A fuse link's taut cable holds this small lever. When the link melts, the lever must pull the cable out of the fuse tube and unhook the tube so that it can drop.

- Datum: the lever's 4 mm pivot pin, fuse upright.
- The cable, 3 mm across on the 40 A link drawn here and up to 5 mm on larger ones, comes straight down 35 mm in front of the pin. It leaves backward, rising 25 degrees, on a line 12.4 mm below the pin. It must not touch a cut edge or slip off.
- A torsion spring round the pin turns the lever's front down with 0.49 N m.
- A tooth on the tube, 12 mm in front and 10 above, pushes forward with about 36 N and must be held.
- The link may feel at most 44.5 N.
- Freed, the lever turns 50 degrees and stops against the slot's roof.
- The slot is 21 mm wide. Its roof is 9 mm above the pin, rising at 45 degrees from 3 mm behind it.
- Rain and frost must not seize it.
- 30,000 a year.

I stamp the lever from 1.5 mm stainless steel, which needs no coating that could clog the pivot. It is a channel 20 mm wide: the two flanges ride on the pin, and the web below carries the cable and takes the spring's leg.

At the front the web curls up through 135 degrees into a nose, and at the back it turns up 45 degrees as a skid. Both have an outside radius of 7.5 mm, 2.5 times the thickness of the 3 mm cable and 1.5 times that of a 5 mm one, and turn their cut edges away from it. The flanges' tips stand beside the nose and keep the cable on.

The cable pulls 35 mm in front of the pin and 12.4 below it, a net lever of 22.6 mm. A 5 mm cable lies 1 mm further out at both places, which leaves the net lever as it is. Each flange has a catch for the tooth. Its face leans 10 degrees, so the tooth's push passes 7.8 mm from the pin and helps to throw the lever. The link therefore feels (0.49 + 0.28) N m / 22.6 mm = 34 N, without friction.

A heel on the flanges meets the roof after 50 degrees.

The part in OpenSCAD (millimetres):

```openscad
// Flipper.

$fn = 96;

TUBE_X = 171;
CABLE_D = 3;
PIVOT_X = 136;
// the armed flipper hooks the ferrule's tooth here and spares the link
CATCH_AT = [12, 10];
CATCH_BITE = 4;
CATCH_LEAN = 10;
FLIPPER_T = 1.5;
FLIPPER_W = 20;
FLIPPER_PIN_D = 4;
FLIP = 50;
FLIPPER_FLOOR = -7;
CEILING = 9;
CHANNEL_FROM = -4;
CHANNEL_TO = 24;
NOSE_W = 14;
NOSE_R = 6;
// both ends of the web turn their cut edges away from the cable, armed or thrown
NOSE_CURL = 135;
SKID_X = -6;
SKID_BEND = 45;
SKID_LIP = 3;
PIN_PLAY = 0.2;
OFFSET = TUBE_X - PIVOT_X;
eps = 0.01;

function ray(length, angle) = length * [cos(angle), sin(angle)];

CABLE_BEND = NOSE_R + FLIPPER_T + CABLE_D / 2;
NOSE_X = OFFSET - CABLE_BEND;
CATCH_WAY = ray(1, 90 + CATCH_LEAN);
CATCH_ROOT = CATCH_AT - CATCH_WAY * (CATCH_BITE / 2 + 1.3);
CATCH_TIP = CATCH_AT + CATCH_WAY * CATCH_BITE / 2;
FLIPPER_HEEL = ray(-9, FLIP) + ray(CEILING, FLIP + 90);
FLIPPER_TIP = OFFSET + 1;
FLANGE_FOOT = FLIPPER_FLOOR + FLIPPER_T;
FLANGE = [
    [CHANNEL_TO, FLANGE_FOOT],
    [FLIPPER_TIP - 3, FLANGE_FOOT],
    [FLIPPER_TIP, -2.5],
    [FLIPPER_TIP, 0.5],
    [17, -1.5],
    CATCH_TIP + [3.5, 0],
    CATCH_TIP,
    CATCH_ROOT,
    [-4, 6],
    FLIPPER_HEEL,
    [FLIPPER_HEEL[0], FLANGE_FOOT],
    [CHANNEL_FROM, FLANGE_FOOT]
];
under = FLIPPER_FLOOR - FLIPPER_T;

// One face of a bent strip, seen from the centre of its bend.
function bent(r, run, angle, lip) = [
    [-run, -r],
    for (a = [0 : 360 / $fn : angle]) ray(r, a - 90),
    if (lip > 0) ray(r, angle - 90) + ray(lip, angle)
];

// Profile of an end of the flipper's web, which bends up from x and may end in a straight lip.
module turned_up(start, x, angle, lip = 0) {
    outside = bent(NOSE_R + FLIPPER_T, x - start, angle, lip);
    inside = bent(NOSE_R, x - start, angle, lip);
    translate([x, FLIPPER_FLOOR + NOSE_R])
        polygon(concat(outside, [for (i = [len(inside) - 1 : -1 : 0]) inside[i]]));
}

module channel() {
    rotate([90, 0, 90])
        linear_extrude(2 * FLIPPER_TIP + 2, center = true)
            translate([0, under + FLIPPER_W])
                difference() {
                    offset(r = 2 * FLIPPER_T)
                        square([FLIPPER_W - 4 * FLIPPER_T, 2 * FLIPPER_W - 4 * FLIPPER_T], center = true);
                    offset(r = FLIPPER_T)
                        square([FLIPPER_W - 4 * FLIPPER_T, 2 * FLIPPER_W - 4 * FLIPPER_T], center = true);
                }
}

module side() {
    rotate([90, 0, 0])
        linear_extrude(2 * FLIPPER_W, center = true)
            difference() {
                polygon(concat([[CHANNEL_FROM, under], [CHANNEL_TO, under]], FLANGE));
                circle(d = FLIPPER_PIN_D + PIN_PLAY);
            }
}

module ends() {
    rotate([90, 0, 0])
        linear_extrude(NOSE_W, center = true) {
            turned_up(CHANNEL_TO - eps, NOSE_X, NOSE_CURL);
            mirror([1, 0])
                turned_up(-CHANNEL_FROM - eps, -SKID_X, SKID_BEND, SKID_LIP);
        }
}

union() {
    intersection() {
        channel();
        side();
    }
    ends();
}
```
